- Job: one of two lengthwise members under the engine bay of a harvesting vehicle. It carries the bay's floor and brings the rocking rear axle's load into the frame.
- Datum: the end that butts on a cross member. An outrigger meets the outer side, centred at 640 mm. Two pivot members meet the inner side, centred at 1,060 and 1,300 mm. These neighbours are 60 mm wide and 140 mm high. The floor lies on top and ends at 1,340 mm.
- The rail's centre is 250 mm from the vehicle's middle.
- The axle's flat top lies 155 mm below the floor's underside when level. It must rock at least 2.6° each way, and the rail is its stop.
- Load: 5 kN upward at 1,180 mm, doubled by bumps, plus 1.7 kN m from driving torque.
- Outdoors, mud. Twelve a year.

The rail is a cantilever beyond the outrigger. Bumps give 10 kN x 0.54 m = 5.4 kN m, and driving adds 1.7, so 7.1 kN m.

The axle limits the height. A 140 mm section leaves a 15 mm gap. At 60 mm wide, its outer edge is 280 mm from the middle, so the axle touches at 15 / 280, or about 3.1°. A 150 mm section would stop it at 1°.

Hollow section of 60 x 140 x 5 mm has a section modulus of about 61,000 mm³, which gives 116 MPa, under a third of S355's yield. It also matches the height of its neighbours, so top and bottom faces line up for welding. Along those faces the 10 mm corners leave a groove at each joint, which the weld must fill.

I saw it square to 1,340 mm. It has no holes: everything is welded on or lies on top, and the frame's paint covers its outside. Paint doesn't protect the inside, and an open far end lets mud and water in to bare steel. So a cap shuts that end: a 3 mm steel plate of 54 x 134 mm with 7 mm corners, welded on tight all round. It laps the tube's wall by 2 mm and leaves 3 mm of it for the weld. With the cap the rail is 1,343 mm long, 3 mm past the floor's end.

The part in CadQuery (millimetres):

```python
"""Engine rail."""

import cadquery as cq

BEAM = (60, 140, 5, 10)
CAP = (54, 134, 3, 7)  # width, height, thickness, corner radius
HOOD_Y, HOOD_END = 3560, 4960


def slab(wide, high, corner, start, end):
    return (
        cq.Workplane("XZ", origin=(0, start, 0))
        .rect(wide, high)
        .extrude(start - end)
        .edges("|Y")
        .fillet(corner)
    )


length = HOOD_END - HOOD_Y - BEAM[0]

wide, high, wall, corner = BEAM
piece = slab(wide, high, corner, 0, length).cut(
    slab(wide - 2 * wall, high - 2 * wall, corner - wall, 0, length)
)

wide, high, thick, corner = CAP
piece = piece.union(slab(wide, high, corner, length, length + thick))  # welded on all round, it shuts the far end

result = piece
```
